- Needed: 2,200 a year, eleven on each cutting machine.
- It holds sheet covers at a distance from a painted tube frame. Three of the eleven also hold the arm of an operator's screen.
- Datum: the frame's flat face at x = 0, a steel tube wall 5 or 6 mm thick.
- The cover's inner face lies at x = 23. It has 9.5 mm holes, and M8 screws come from outside and reach 17 to 18 mm past that face.
- Load: up to 500 N across the outer end, when someone leans on the screen.
- Covers come off for service, so the screws are undone many times.
- There is no access from inside the tube.

With no access behind, the thread has to be in the part itself. A turned S235 round, 20 mm in diameter and 23 mm long, does it. It is welded to the tube, and its length sets the cover's distance without a spacer.

The M8 thread runs right through, so the deepest screw, at 18 mm, never bottoms. That is more than twice the thread's diameter in steel and stands up to repeated use.

At the weld, 500 N x 23 mm bends a section of 765 mm³, which gives 15 MPa. The 6 mm wall round the thread leaves metal for the weld bead. Both ends have a 0.5 mm chamfer. At 2,200 a year the part suits a bar-fed lathe: face, drill, tap and part off.

CAD program (CadQuery, mm):

```python
"""Frame boss. The brief's x is z here: the end at z = 0 is welded to the frame, and the cover lies on the end at z = 23."""

import cadquery as cq

BOSS_D, BOSS_L = 20, 23
bore = 8
edge = 0.5

# a round with a lead-in at both ends
result = (
    cq.Workplane("XY")
    .circle(BOSS_D / 2)
    .extrude(BOSS_L)
    .edges("%CIRCLE")
    .chamfer(edge)
    .faces(">Z")
    .workplane(origin=(0, 0, BOSS_L))
    .hole(bore)
)
```
